We need a stiff member on top of the drone's thin deck, running from one landing leg to the other. In a hard landing each leg pushes up with 1.3 kN and inward with 0.95 kN. A post that stands on your part passes the upward push into the arm above.

Datum: the middle of the member on the deck's top face, x along it, y outward, in millimetres.

- Leg heads below the deck: M6 cap screws from above at (±283, ±10)
- Arm posts, 10 mm hexagon, M5 from below: (±252.4, −2.6)
- Battery box bolts, M5: (±220, −8)
- Tray hangers, M5 with nuts on top: (±128, −8)

The deck ends at x = ±308. The arm fittings pass 42 mm above it. Wet and dusty outdoors. Make 120 a year.

The post stands 30.6 mm inboard of the leg, so the landing bends this part with 1.3 kN x 30.6 mm = 40 N m. A flat 3 mm strip, 40 mm wide, would see over 700 MPa at the post's hole.

A channel of 40 x 25 x 3 mm sees about 46 MPa there, and the inward push adds 4 MPa. It is a stock shape in 6061-T6: sawn to 610 mm, drilled in a jig and anodised.

The open side faces up. The web then lies flat on the deck, and every screw head, nut and post sits inside the channel, within reach from above. Between the flanges there are 34 mm. The M6 heads at ±10 mm reach to ±15, which leaves 2 mm at each side.

The ends reach 22 mm past the leg screws and stay 3 mm inside the deck's edge. At 25 mm high, it leaves 17 mm under the arm fittings.

The model, in OpenSCAD:

```openscad
// Deck beam.

$fn = 96;

CLEAR_5 = 5.5;  // ISO 273 medium clearance holes
CLEAR_6 = 6.6;
ARM_HEIGHT = 1020;
ARM_ANGLE = 45;
DECK_TOP = -70;
DECK_T = 4;
DECK_UNDER = DECK_TOP - DECK_T;
// a channel from leg to leg takes their side load
BEAM_W = 40;
BEAM_H = 25;
BEAM_T = 3;
BEAM_L = 610;
SLEEVE_POST_AT = 357;
FOOT_OD = 40;
SKID_X = 575;
LEG_Y = 255;
LEG_LEAN = 17.5;
SKID_Z = FOOT_OD / 2 - ARM_HEIGHT;
LEG_REACH = (DECK_UNDER - SKID_Z) / cos(LEG_LEAN);
LEG_X = SKID_X - LEG_REACH * sin(LEG_LEAN);
SOCKET_SCREW = 10;
HANGER_AT = [128, 247];
BOX_BOLT = [220, HANGER_AT[1]];
eps = 0.01;

SOCKET_SCREWS = [for (dy = [SOCKET_SCREW, -SOCKET_SCREW]) [LEG_X, LEG_Y + dy]];
ARM_POST = SLEEVE_POST_AT * [cos(ARM_ANGLE), sin(ARM_ANGLE)];

// Holes through the web at (x, y) and (-x, y)
module bores(d, places) {
    for (p = places, side = [-1, 1])
        translate([side * p[0], p[1] - LEG_Y, -eps])
            cylinder(d = d, h = BEAM_T + 2 * eps);
}

module channel() {
    half = BEAM_W / 2;
    rotate([90, 0, 90])
        linear_extrude(BEAM_L, center = true)
            polygon([
                [half, 0], [half, BEAM_H], [half - BEAM_T, BEAM_H], [half - BEAM_T, BEAM_T],
                [BEAM_T - half, BEAM_T], [BEAM_T - half, BEAM_H], [-half, BEAM_H], [-half, 0]
            ]);
}

module deck_beam() {
    difference() {
        channel();
        bores(CLEAR_6, SOCKET_SCREWS);
        bores(CLEAR_5, [ARM_POST, HANGER_AT, BOX_BOLT]);
    }
}

deck_beam();
```
